Three uprights form the frame of a rack's side wall. This bar ties them together near one end of the wall; a second one does so at the other end.

- The uprights' back faces lie in one plane, 40 mm wide each, centred at -192, 0 and 192 mm.
- Each outer upright is held by two 3.5 mm tapping screws, 5 mm above and below the bar's centre line.
- The middle upright has no foot of its own. Two 4 mm blind rivets hold it, 10 mm to each side of its centre. They grip 3 mm in all, of which the upright takes 1.5 mm.
- Behind the uprights there is 13 mm of room. The bar may reach 21 mm past the outer centres, where levers swing.
- The middle upright can push with 100 N square to the wall. The bar should give less than 2 mm.

The yearly need is 24,000.

A flat strip thin enough for the rivets would bend far too easily, so the bar is an extruded aluminium channel. Its web is 1.5 mm thick, which with the upright makes the 3 mm grip. Flanges 4 mm thick bring the depth to 10.5 mm, inside the 13 mm.

The section has about 1,300 mm⁴. With 100 N in the middle of 384 mm it gives 100 x 384³ / (48 x 70,000 x 1,300) = 1.3 mm.

The web is 34 mm high, and the length of 424 mm ends flush with the outer uprights' sides. Ten 4.2 mm holes are drilled in a jig: four for the screws, and a pair in the rivet position at every upright. The same bar fits either end of a wall.

The model, in build123d:

```python
"""Crossbar."""

from build123d import *

UPRIGHT_X = 192
UPRIGHT_W = 40
ALU_T = 1.5
CROSSBAR_H, CROSSBAR_D, CROSSBAR_FLANGE = 34, 10.5, 4
RIVET_ROW = 20
SCREW_COLUMN = 10
WALL_HOLE = 4.2
UPRIGHTS = (-UPRIGHT_X, 0, UPRIGHT_X)
CROSSBAR_L = 2 * UPRIGHT_X + UPRIGHT_W
ROW = [(-RIVET_ROW / 2, 0), (RIVET_ROW / 2, 0)]
COLUMN = [(0, -SCREW_COLUMN / 2), (0, SCREW_COLUMN / 2)]
CROSSBAR_SCREWS = [(s * UPRIGHT_X, v) for s in (-1, 1) for _, v in COLUMN]
CROSSBAR_HOLES = CROSSBAR_SCREWS + [(x + u, v) for x in UPRIGHTS for u, v in ROW]


def span(x0, x1, y0, y1, mode=Mode.ADD):
    """A rectangle between its edges, in the sketch that is open."""
    with Locations(((x0 + x1) / 2, (y0 + y1) / 2)):
        Rectangle(abs(x1 - x0), abs(y1 - y0), mode=mode)


def crossbar_section():
    with BuildSketch() as section:
        span(0, CROSSBAR_D, -CROSSBAR_H / 2, CROSSBAR_H / 2)
        span(ALU_T, CROSSBAR_D, CROSSBAR_FLANGE - CROSSBAR_H / 2, CROSSBAR_H / 2 - CROSSBAR_FLANGE, Mode.SUBTRACT)
        fillet(section.vertices(), 0.5)
    return section.sketch


with BuildPart() as crossbar:
    extrude(Plane.YZ * crossbar_section(), amount=CROSSBAR_L / 2, both=True)
    with Locations(Plane.XZ), Locations(CROSSBAR_HOLES):
        Hole(WALL_HOLE / 2)

result = crossbar.part
```
